In a robot thumb, a pair of links ties the block at its root to the second segment, so that one actuator bends two joints together.

- Pins: Ø2.46, hardened, one at each end. From the thumb's base hinge (x to the tip, y the way it closes) they stand at (4.26, 10.03) and (53.2, 0) mm with the thumb open.
- Side room: 1.05 mm between the actuator's flat side and the thumb's frame.
- The links swing by about 41° as the thumb closes.
- Load: gripping with 15 N at the pad, 97 mm from the base hinge, pulls each link with up to 75 N. A knock from behind can push instead.
- 2,000 a year; greased; dry rooms.

The pins lie 49.96 mm apart, and that length fixes how the two joints move together, so both eyes are reamed after cutting. With about a millimetre of side room, I cut the link by laser from 0.8 mm 301 spring stainless.

Gripping pulls on it, which suits a thin strip. The eyes have a radius of 2.4 mm round a 2.5 mm bore. Beside the bore 0.8 × 2.3 mm is left, and 75 N makes 41 MPa there. The bar between is 3.2 mm wide and carries 29 MPa.

Pushing is the weaker direction. A strip of this section and length buckles at about 105 N, so a knock has to exceed the gripping load before it bends.

Fillets of 3 mm lead the bar into the eyes. The link is the same both ways round, so one part serves both sides of the thumb.

CAD program (OpenSCAD, mm):

```openscad
// Thumb link, lying on z = 0. The origin is the middle of the eye on the block's pin, not the thumb's base hinge; x runs to the other eye.

$fn = 96;
eps = 0.01;

function polar(radius, angle, about = [0, 0]) =
    about + radius * [cos(angle), sin(angle)];

PIVOT_D = 2.5;
THUMB_CRANK = [10.9, 67];
THUMB_CRANK_PIN = polar(THUMB_CRANK[0], THUMB_CRANK[1]);
THUMB_LINK_PIN = [53.2, 0];
THUMB_LINK_T = 0.8;
THUMB_LINK_W = 3.2;
THUMB_LINK_EYE_R = 2.4;
fillet_r = 3;

module bar(a, b, thickness, width, eye_r, bore) {
    length = norm(b - a);

    difference() {
        linear_extrude(thickness)
            offset(r = -fillet_r) offset(delta = fillet_r)
                union() {
                    for (x = [0, length])
                        translate([x, 0]) circle(eye_r);
                    translate([0, -width / 2]) square([length, width]);
                }
        for (x = [0, length])
            translate([x, 0, -eps])
                cylinder(d = bore, h = thickness + 2 * eps);
    }
}

bar(THUMB_CRANK_PIN, THUMB_LINK_PIN, THUMB_LINK_T, THUMB_LINK_W, THUMB_LINK_EYE_R, PIVOT_D);
```
